This gear sits on a servo motor and drives the first wheel of a robot's forearm gearing, in grease. From the motor's face, the shaft has a shoulder at 10 mm, a 10 mm seat with a 3 mm key up to 24, and an M5 stud beyond; the wheel, of 60 teeth and module 1, lies from 15 to 23 with its axis 41 mm away, and the gear has to pass a 28 mm bore when the motor is fitted. It turns both ways at up to 3,700 rpm with 2.7 N·m at the peak. The centres are fixed, 0.1 mm of play in this mesh is acceptable, and the shop, which makes 1,500 a year, has no gear grinder.

Two times 41 less 60 gives 22 teeth. Their tips are 24 mm across, which passes the 28 mm bore with 2 mm all round.

The tooth force is small, 2.7 / 0.011 = 250 N, but this is the fastest gear of the train, so I case harden 16MnCr5 against wear. Hardening distorts the teeth slightly and they stay as hobbed. They are therefore cut 0.06 mm thin, which keeps the mesh free on its fixed centres and within the play allowed. Only the bore is ground.

The gear is 14.5 mm long on a 14 mm seat. It stands 0.5 proud of the shaft's end, so a washer and nut on the stud clamp the gear against the shoulder and not the shaft. The broached keyway leaves 3.2 mm of metal under the teeth.

CAD program (build123d, mm):

```python
"""J4 pinion."""

from math import acos, atan2, cos, degrees, pi, radians, sin, tan
from typing import NamedTuple
from build123d import *

class Bore(NamedTuple):
    """A round seat, milled from `top` to `floor`."""
    side: str
    centre: tuple
    d: float
    top: float
    floor: float
    lead: float = 0  # lead-in chamfer


class Flat(NamedTuple):
    """All that stands above `floor` inside the outline is milled away."""
    side: str
    corners: list
    top: float
    floor: float


class Round(NamedTuple):
    """A turned shape along z from `start`; each step is (diameter, the z at which it ends)."""
    start: float
    outside: list
    inside: list = ()
    lead: float = 0.5  # chamfer on each outer corner
    cone: tuple = (0, None)  # diameter and z at which the lead-in for a lip seal starts

    @property
    def end(self):
        return self.outside[-1][1]


class Gear(NamedTuple):
    module: float
    teeth: int
    start: float
    end: float
    thin: float = 0.02  # its teeth's share of the backlash

    @property
    def r(self):
        return self.module * self.teeth / 2

    @property
    def tip(self):
        return self.module * (self.teeth + 2)


class Motor(NamedTuple):
    name: str
    size: float
    corner: float  # radius over the flange's corners
    flange: float
    length: float  # with the brake, without the pulse coder
    brake: float
    coder: tuple  # across, long
    pilot: tuple  # diameter, length
    circle: float
    bolt: int
    shaft: float
    seat: tuple  # from, to
    key: float
    stud: tuple  # thread, z of its tip

    @property
    def spots(self):
        return ring(self.circle / 2, 4, 45)


def sign(side):
    return -1 if side[0] == "-" else 1


def polar(r, angle, centre=(0, 0)):
    return centre[0] + r * cos(radians(angle)), centre[1] + r * sin(radians(angle))


def ring(r, count, first=0, centre=(0, 0)):
    return [polar(r, first + 360 * k / count, centre) for k in range(count)]


def rect(u0, u1, v0, v1, r=0):
    return [(u0, v0, r), (u1, v0, r), (u1, v1, r), (u0, v1, r)]


MIDDLE = (0, 0)
DRILL_POINT = 140
PINION_PLAY = 0.06
SEAL_LEAD = 30  # degrees; each seal goes on over a cone that starts 4 under its shaft (ISO 6194)
PROUD = 0.5
MID = Motor("Motor 90", 90, 58, 6, 135, 40, (76, 22), (80, 3), 100, 6, 10, (10, 24), 3, (5, 32))
J4_PINION = Gear(1, 22, MID.seat[0], MID.seat[1] + PROUD, PINION_PLAY)
J4_PINION_BLANK = Round(MID.seat[0], [(J4_PINION.tip, J4_PINION.end)], [(MID.shaft, J4_PINION.end)], 0.3)
CUT = Mode.SUBTRACT


def spot(axis, w, u=0, v=0):
    """The point at w along the axis and (u, v) across it."""
    return Vector({"X": (w, u, v), "Y": (u, w, v), "Z": (u, v, w)}[axis[-1]])


def face_plane(side, w, u=0, v=0):
    return Plane(spot(side, w, u, v), spot(side, 0, 1, 0), spot(side, sign(side)))


def turns(corners):
    """For each corner of an outline: its point, its radius, the directions in and out, and the angle turned (to the left is plus)."""
    points = [Vector(*p[:2]) for p in corners]
    for k, p in enumerate(points):
        a, b = (p - points[k - 1]).normalized(), (points[(k + 1) % len(points)] - p).normalized()
        yield p, (*corners[k], 0)[2], a, b, atan2(a.cross(b).Z, a.dot(b))


def rounds(corners):
    """Start, middle and end of the arc at each corner, and its radius (minus where it turns right)."""
    for p, r, a, b, angle in turns(corners):
        reach = r * tan(abs(angle) / 2)
        middle = p + (b - a).normalized() * (r / cos(angle / 2) - r) if r else p
        yield p - a * reach, middle, p + b * reach, r if angle > 0 else -r


def sketch(axis, w, corners):
    """A face through corners (u, v, radius), at w along the axis."""
    arcs, edges = [[spot(axis, w, p.X, p.Y) for p in arc[:3]] for arc in rounds(corners)], []
    for k, (start, middle, end) in enumerate(arcs):
        if (start - arcs[k - 1][2]).length > 1e-5:
            edges.append(Edge.make_line(arcs[k - 1][2], start))
        if (end - start).length > 1e-5:
            edges.append(Edge.make_three_point_arc(start, middle, end))
    return Face(Wire(edges))


def prism(axis, corners, a, b, mode=Mode.ADD):
    extrude(sketch(axis, a, corners), abs(b - a), spot(axis, b - a).normalized(), mode=mode)


def spun(profile, axis="Z", centre=MIDDLE, mode=Mode.ADD):
    """Revolves a profile of (radius, place along the axis, corner radius)."""
    side = "-Y" if axis == "Y" else "+" + axis
    plane = face_plane(side, 0, *centre)
    section = sketch("Y", 0, [(p[0], sign(side) * p[1], *p[2:]) for p in profile])
    revolve(plane * section, Axis(plane.origin, plane.z_dir), mode=mode)


def drilled(h):
    """Diameter and depth of the drill that goes ahead of a tap or reamer."""
    d = {"drill": h.d, "ream": round(h.d) - 0.2, "tap": h.kind == "tap" and round(h.d - h.pitch + 0.01, 1)}[h.kind]
    return d, h.depth + (0 if h.through or h.kind == "drill" else 1 if h.kind == "ream" else 2 * h.pitch)


def machine(*features):
    """Cuts holes, bores and flats into the piece that is being built."""
    for f in features:
        if isinstance(f, list):
            machine(*f)
        elif isinstance(f, Flat):
            prism(f.side[1], f.corners, f.top, f.floor, CUT)
        else:
            if isinstance(f, Bore):
                r, deep, top, spots = f.d / 2, abs(f.floor - f.top), f.top, [f.centre]
                wall = ([(r + f.lead, 0), (r, f.lead)] if f.lead else [(r, 0)]) + [(r, deep), (0, deep)]
            else:
                r, (core, deep), top, spots = f.d / 2, drilled(f), f.at, f.spots
                wall = [(f.seat[0] / 2, 0), (f.seat[0] / 2, f.seat[1]), (r, f.seat[1])] if f.seat else [(f.sink / 2, 0), (r, f.sink / 2 - r)] if f.sink else [(r, 0)]
                wall += [(r, f.depth)] + [(core / 2, f.depth), (core / 2, deep)] * (deep > f.depth)
                wall += [(0, deep + (0 if f.through else core / 2 / tan(radians(DRILL_POINT / 2))))]
            cutter = Solid.revolve(sketch("Y", 0, [(0, 0)] + [(x, -z) for x, z in wall]), 360, Axis.Z)
            with Locations(*[face_plane(f.side, top, *p) for p in spots]):
                add(cutter, mode=CUT)


def contour(shape, inner=False):
    """The outer or inner line of a turned shape as (radius, z), with its chamfers."""
    steps, way = (shape.inside, -1) if inner else (shape.outside, 1)
    line, z = [], shape.start
    for k, (d, end) in enumerate(steps):
        first, last = (min(shape.lead, way * (d - steps[j][0]) / 4) if 0 <= j < len(steps) else shape.lead for j in (k - 1, k + 1))
        cone = (d - shape.cone[0]) / 2
        (first, rise), (last, fall) = ((cone, cone / tan(radians(SEAL_LEAD))) if w == shape.cone[1] and size > 0 and not inner else (size, size) for size, w in ((first, z), (last, end)))
        line += [(d / 2 - way * first, z), (d / 2, z + rise)] if first > 0 else [(d / 2, z)]
        line += [(d / 2, end - fall), (d / 2 - way * last, end)] if last > 0 else [(d / 2, end)]
        z = end
    return list(dict.fromkeys(line)) or [(0, shape.start), (0, shape.end)]


def turned(shape):
    spun(contour(shape) + contour(shape, True)[::-1])


def cut_teeth(gear):
    """Cuts the gaps of a 20 degree involute wheel; a tooth stands on +x."""
    base, root, tip = gear.r * cos(radians(20)), gear.r - 1.25 * gear.module, gear.tip / 2 + gear.module / 5

    def half_tooth(r):
        pressure = acos(min(base / r, 1))
        return degrees((pi * gear.module / 2 - gear.thin) / (2 * gear.r) + tan(radians(20)) - radians(20) - tan(pressure) + pressure)

    low, middle = max(base, root), 180 / gear.teeth
    flanks = [[Vector(*polar(r, middle + s * (middle - half_tooth(r)))) for r in (root, low, (low + tip) / 2, tip)] for s in (-1, 1)]
    edges = [Edge.make_line(flanks[0][k], flanks[1][k]) for k in (0, 3)] + [Edge.make_three_point_arc(*f[1:]) for f in flanks]
    edges += [Edge.make_line(*f[:2]) for f in flanks if low > root]
    gap = Solid.extrude(Pos(0, 0, gear.start) * Face(Wire(edges)), (0, 0, gear.end - gear.start))
    with PolarLocations(0, gear.teeth):
        add(gap, mode=CUT)


def keyway_top(bore, key):
    """How far from the axis a hub's keyway ends (DIN 6885)."""
    return bore / 2 + {3: 1.4, 4: 1.8, 5: 2.3, 10: 3.3}[key]


def hub_keyway(bore, key, a, b):
    prism("Z", rect(0, keyway_top(bore, key), -key / 2, key / 2), a, b, CUT)


def turned_piece(shape, *features, gear=None, key=0):
    with BuildPart() as piece:
        turned(shape)
        if key:
            hub_keyway(round(shape.inside[0][0]), key, shape.start, shape.end)
        machine(*features)
        if gear:
            cut_teeth(gear)
    return piece.part


result = turned_piece(J4_PINION_BLANK, gear=J4_PINION, key=MID.key)
```
